In a forked robot joint one cheek is driven, and the other needs a pivot, which is this part. It joins the cheek to the inner ring of a thin ball bearing, 15 mm bore and 4 wide, whose outer face is z = 0. The cheek is 4 mm thick, starts 1 mm outside that face and has a reamed 16 mm hole. The radial load is about 110 N, from the arm's weight and a payload held out sideways. No tool can support the ring from behind, and the part has to go in from outside after the fork is in place. Outside the cheek 2.5 mm is free. At some joints a cap has two sprung legs that pass a 12 mm hole and must catch 6.5 mm inside the cheek's outer face, on barbs 12.8 mm across. Yearly need: 600.

A press fit would push on the bearing's balls, since nothing backs up the ring. The pin therefore slides in with 0.03 mm of play on both seats and is held there by retaining compound. It steps from 16 mm in the cheek to 15 in the bearing, so it enters freely, and a 20 mm collar, 1.5 thick, stops it against the cheek. The 16 mm seat ends at z = -0.5, which still fills the whole cheek and keeps its shoulder 0.5 mm off the ring. A seat that ended at z = 0, level with the ring's face, would have no clearance there: with cheek and bearing a little closer than drawn, the shoulder would meet the ring before the collar met the cheek, and the push would go through the balls.

The pin is hollow. Its 12 mm bore widens to 13 mm at a step 6.5 mm inside the cheek's face, and the cap's barbs catch there. One pin serves every joint, with or without a cap.

The wall is still 1.5 mm where the 15 mm seat begins. With 110 N at the bearing's middle, 2.5 mm away, the bending stress is 275 / 193 = 1.4 MPa. Strength decides nothing, so the pin can be light. It is turned from 7075 bar, whose clean cut suits the thin wall.

The part in build123d (millimetres):

```python
"""Idler pin."""

from functools import cache
from build123d import *

CHEEK_T = 4  # of the fork's cheek that the pin passes
SLIP = 0.03


def chamfered(profile):
    """The corners of a turned profile (r, z); a third number chamfers that corner."""
    points = []
    for k, corner in enumerate(profile):
        here = Vector(*corner[:2])
        ways = [(Vector(*profile[n % len(profile)][:2]) - here).normalized() for n in (k - 1, k + 1)]
        points += [here + way * corner[2] for way in ways] if corner[2:] else [here]
    return [(p.X, p.Y) for p in points]


def outline(corners, plane=Plane.XY):
    """A polygon; a third number rounds that corner."""
    with BuildSketch(plane) as sketch:
        Polygon(*[c[:2] for c in corners], align=None)
        for c in corners:
            if c[2:]:
                fillet(sketch.vertices().sort_by_distance((*c[:2], 0))[0], c[2])
    return sketch.sketch


def half_section(profile):
    return outline(chamfered(profile), Plane.XZ)


IDLER_BEARING = (15, 21, 4)  # 6702
IDLER_SEAT_D, IDLER_GAP, IDLER_BORE, CAP_CATCH_Z = 16, 1, 12, 1.5
SHOULDER_GAP = 0.5  # from the pin's shoulder to the bearing's inner ring, so that the collar stops the pin first
IDLER_PIN_PROFILE = [(IDLER_BORE / 2 + 0.5, IDLER_BEARING[2]), ((IDLER_BEARING[0] - SLIP) / 2, IDLER_BEARING[2], 0.4), ((IDLER_BEARING[0] - SLIP) / 2, -SHOULDER_GAP),
                     ((IDLER_SEAT_D - SLIP) / 2, -SHOULDER_GAP, 0.2), ((IDLER_SEAT_D - SLIP) / 2, -IDLER_GAP - CHEEK_T), (10, -IDLER_GAP - CHEEK_T), (10, -6.5, 0.3),
                     (IDLER_BORE / 2, -6.5), (IDLER_BORE / 2, CAP_CATCH_Z), (IDLER_BORE / 2 + 0.5, CAP_CATCH_Z)]


@cache
def make_idler_pin():
    """Slides through the cheek into the idler bearing, up to its collar, so that fitting it loads neither the balls nor the fork"""
    with BuildPart() as pin:
        revolve(half_section(IDLER_PIN_PROFILE))
    return pin.part


result = make_idler_pin()
```
